- What it does: closes the bumper of an automatic truck above the opening through which two safety scanners look.
- Heights above the floor: scanner windows 139 to 173 mm, scanner tops 183 mm, underside of the bumper's cover plate 217 mm.
- Plan, from the steering axis with x toward the forks: it continues the bumper's outer face, a bow of 1200 mm radius about (893, 0) and corners of 190 mm about (-91, ±230), joined by 20 mm flats.
- It ends against the 3 mm side walls, on radial lines 36° round each corner from the flats.
- Nothing may hang into the scanners' view.
- Loads: light knocks, and hands leaning on the cover plate's front edge.
- Indoor use, 600 a year.

The cover plate's front edge would otherwise span the opening alone. An upright strip under it makes an angle section, which is far stiffer against a leaning hand than the flat plate.

The strip is 23 mm high. Its lower edge is then 194 mm above the floor, 11 mm over the scanners' tops and 21 mm over their windows, so it never enters the view.

I use 3 mm mild steel, flush with the side walls inside and out, so the weld at each end dresses to a smooth face. The piece is a plain strip about 780 mm long, cut flat and rolled to the bow and both corners. It needs no holes, since it is welded to the plate above and to the wall at each end. The radial ends meet the walls squarely.

The model, in build123d:

```python
"""Bumper brow. Closes the band above the scanners' slot."""

import math
from build123d import *

T3 = 3.04
T5 = 4.76
NOSE_PLAN = (-176, 900, 14, 130, 3)
BUMPER_PLAN = (-307, 1200, 12, 190, 0)
PLAN_FLAT = 20  # straight between bow and corner
BUMPER_TOP = 222
BUMPER_END = 185
SLOT_Z, SLOT_ANGLE = (104, 194), 48  # scanner slot, and where it ends on the corners, in degrees from straight ahead


def polar(radius, degrees):
    return Vector(radius * math.cos(math.radians(degrees)), radius * math.sin(math.radians(degrees)))


def heading(v):
    return math.degrees(math.atan2(v.Y, v.X))


def outline(*corners):
    """A face stretched round corners (x, y) and bosses (x, y, radius), given anticlockwise."""
    spots = [(Vector(c[0], c[1]), c[2] if len(c) > 2 else 0) for c in corners]
    ways = [heading(q - p) - math.degrees(math.acos((r - s) / (q - p).length)) for (p, r), (q, s) in zip(spots, spots[1:] + spots[:1])]
    with BuildSketch() as sketch:
        with BuildLine():
            for k, (p, r) in enumerate(spots):
                q, s = spots[(k + 1) % len(spots)]
                if r:
                    CenterArc(p, r, ways[k - 1], (ways[k] - ways[k - 1]) % 360)
                Line(p + polar(r, ways[k]), q + polar(s, ways[k]))
        make_face()
    return sketch.sketch


def corner_centre(shape):
    front, bow, angle, corner, _ = shape
    return Vector(front + bow, 0) + polar(bow - corner, 180 - angle) + polar(PLAN_FLAT, 90 - angle)


def side_y(x, grow=0, shape=NOSE_PLAN):
    """Half the width of a plan outline at x, on its straight side."""
    start = corner_centre(shape) + polar(shape[3] + grow, 90 + shape[4])
    return start.Y + (x - start.X) * math.tan(math.radians(shape[4]))


def plan_edges(shape, grow, rear):
    """Bow, corners and sides of a plan outline, grown all round, from the far side's end to the near side's."""
    front, bow, angle, corner, splay = shape
    centre = corner_centre(shape)
    bow_end = Vector(front + bow, 0) + polar(bow + grow, 180 - angle)
    turn = [centre + polar(corner + grow, a) for a in (90 + splay, (270 + splay - angle) / 2, 180 - angle)]
    end = Vector(rear, side_y(rear, 0, shape)) + polar(grow, 90 + splay)
    far = [end, *turn, bow_end]
    near = [Vector(p.X, -p.Y) for p in far]
    return [Edge.make_line(*far[:2]), Edge.make_three_point_arc(*far[1:4]), Edge.make_line(*far[3:]),
            Edge.make_three_point_arc(far[4], (front - grow, 0), near[4]),
            Edge.make_line(near[4], near[3]), Edge.make_three_point_arc(near[3], near[2], near[1]), Edge.make_line(near[1], near[0])]


def band(shape, t, rear):
    """The edge of a plate that is rolled to a plan outline, with square ends."""
    outer, inner = plan_edges(shape, 0, rear), plan_edges(shape, -t, rear)
    return Face(Wire([*outer, Edge.make_line(outer[-1] @ 1, inner[-1] @ 1), *inner, Edge.make_line(inner[0] @ 0, outer[0] @ 0)]))


def scanner_sector():
    """The part of the bumper's plan through which the scanners look."""
    centre = corner_centre(BUMPER_PLAN)
    reach = centre + polar(400, 180 - SLOT_ANGLE)
    return outline((centre.X, -centre.Y), (centre.X, centre.Y), (reach.X, reach.Y), (reach.X, -reach.Y))


with BuildPart() as brow:
    extrude(Pos(0, 0, SLOT_Z[1]) * band(BUMPER_PLAN, T3, BUMPER_END), amount=BUMPER_TOP - T5 - SLOT_Z[1], dir=(0, 0, 1))
    extrude(scanner_sector(), amount=BUMPER_TOP, dir=(0, 0, 1), mode=Mode.INTERSECT)

result = brow.part
```
